The back of a small indoor robot is closed by this removable cover, and all service plugs are reached behind it. Seen from the robot's centreline and the floor, the shell's open back is 200 mm wide outside, from 91 up to a roof at 220 with R16 top corners; M3 threads wait at (±92, 98) and, in two roof lugs 17 wide and 9 high, at (±47.5, 224). It has to carry a rocker switch with a 19 x 12.7 body, a charge jack with an M8 thread, and a 32 mm speaker with M3 holes 42 apart, and to let out warm air from electronics that draw up to 30 W; 50 a year.

Everything here is an outline or a hole, so the cover is 3 mm acrylic, laser-cut and left flat.

The edge stays 1 mm inside the shell at the sides and top, with R15 corners, so small errors in the printed shell do not show as an overhang. Two tabs rise to 229 mm behind the roof lugs and carry the upper screws. All M3 holes are 4 mm, because acrylic cracks when a screw bears on the hole's edge.

The switch snaps into a 19.2 x 12.9 cut-out and the jack sits in an 8.2 mm hole, side by side at 122 mm height. The speaker is at 178 mm on the other side, behind seven 5 mm holes.

Warm air gathers under the roof, so five slots of 56 x 4 mm lie between 170 and 202 mm. They open about 1,100 mm².

The part in FreeCAD (millimetres):

```python
"""Rear panel. Drawn as seen from inside, with y = 0 on the floor; two tabs rise behind the roof lugs."""

import math

import FreeCAD as App
import Part
from FreeCAD import Vector

SIDES = (1, -1)
ACRYLIC_CLEAR = 4
SHEET = 2
CHASSIS_Z = 84
DECK_T = 5
DECK_Z = CHASSIS_Z + SHEET
SHELL_W = 200
ROOF = 220
RIM = DECK_Z + DECK_T
EDGE_R = 16
LUG_X = 47.5
LUG_W = 17
LUG_H = 9
LUG_R = 3
POST_X = 92
POST_H = 14
PANEL_T, PANEL_INSET = 3, 1  # rear panel
SWITCH_X = -33
JACK_X = -58
SWITCH_Z = 122
SPEAKER_X = 52
SPEAKER_Z = 178
SPEAKER_HOLES = 42
VENT_SLOT, VENT_X, VENT_Z = (56, 4), -30, (170, 178, 186, 194, 202)


def outline(*corners):
    """A face through corners (x, y) or (x, y, radius)."""
    points = [Vector(c[0], c[1], 0) for c in corners]
    bends = []
    for i, c in enumerate(corners):
        p = points[i]
        if len(c) == 2:
            bends.append((p, None, p))
            continue
        radius = c[2]
        u = (points[i - 1] - p).normalize()
        v = (points[(i + 1) % len(points)] - p).normalize()
        angle = u.getAngle(v) / 2
        setback = radius / math.tan(angle)
        middle = p + (u + v).normalize() * (radius / math.sin(angle) - radius)
        bends.append((p + u * setback, middle, p + v * setback))
    edges = []
    for i, (start, middle, end) in enumerate(bends):
        edges.append(Part.LineSegment(bends[i - 1][2], start).toShape())
        if middle is not None:
            edges.append(Part.Arc(start, middle, end).toShape())
    return Part.Face(Part.Wire(edges))


def hole(x, y, radius):
    """A round cutter through the panel."""
    return Part.makeCylinder(radius, PANEL_T, Vector(x, y, 0))


def slot(x, y, length, width):
    """A cutter with round ends, length overall along x."""
    r = width / 2
    s = length / 2 - r
    edges = [
        Part.LineSegment(Vector(x - s, y - r, 0), Vector(x + s, y - r, 0)).toShape(),
        Part.Arc(Vector(x + s, y - r, 0), Vector(x + s + r, y, 0), Vector(x + s, y + r, 0)).toShape(),
        Part.LineSegment(Vector(x + s, y + r, 0), Vector(x - s, y + r, 0)).toShape(),
        Part.Arc(Vector(x - s, y + r, 0), Vector(x - s - r, y, 0), Vector(x - s, y - r, 0)).toShape(),
    ]
    return Part.Face(Part.Wire(edges)).extrude(Vector(0, 0, PANEL_T))


PANEL_SCREWS = [(side * x, z) for x, z in ((LUG_X, ROOF + LUG_H / 2 - 0.5), (POST_X, RIM + POST_H / 2)) for side in SIDES]

w, top = SHELL_W / 2 - PANEL_INSET, ROOF - PANEL_INSET
half = [(w, RIM), (w, top, EDGE_R - PANEL_INSET), (LUG_X + LUG_W / 2, top, 1), (LUG_X + LUG_W / 2, ROOF + LUG_H, LUG_R), (LUG_X - LUG_W / 2, ROOF + LUG_H, LUG_R), (LUG_X - LUG_W / 2, top, 1)]
panel = outline(*half, *[(-c[0], *c[1:]) for c in reversed(half)]).extrude(Vector(0, 0, PANEL_T))

speaker_screws = [(SPEAKER_X + side * SPEAKER_HOLES / 2, SPEAKER_Z) for side in SIDES]
cutters = [hole(x, z, ACRYLIC_CLEAR / 2) for x, z in PANEL_SCREWS + speaker_screws]
cutters.append(Part.makeBox(19.2, 12.9, PANEL_T, Vector(SWITCH_X - 19.2 / 2, SWITCH_Z - 12.9 / 2, 0)))  # cut-out for a 21 x 15 rocker switch
cutters.append(hole(JACK_X, SWITCH_Z, 4.1))  # for the M8 charge jack
cutters += [slot(VENT_X, z, *VENT_SLOT) for z in VENT_Z]
cutters.append(hole(SPEAKER_X, SPEAKER_Z, 2.5))
for i in range(6):
    a = math.radians(60 * i)
    cutters.append(hole(SPEAKER_X + 9 * math.cos(a), SPEAKER_Z + 9 * math.sin(a), 2.5))

result = panel.cut(cutters)
Part.show(result)
```
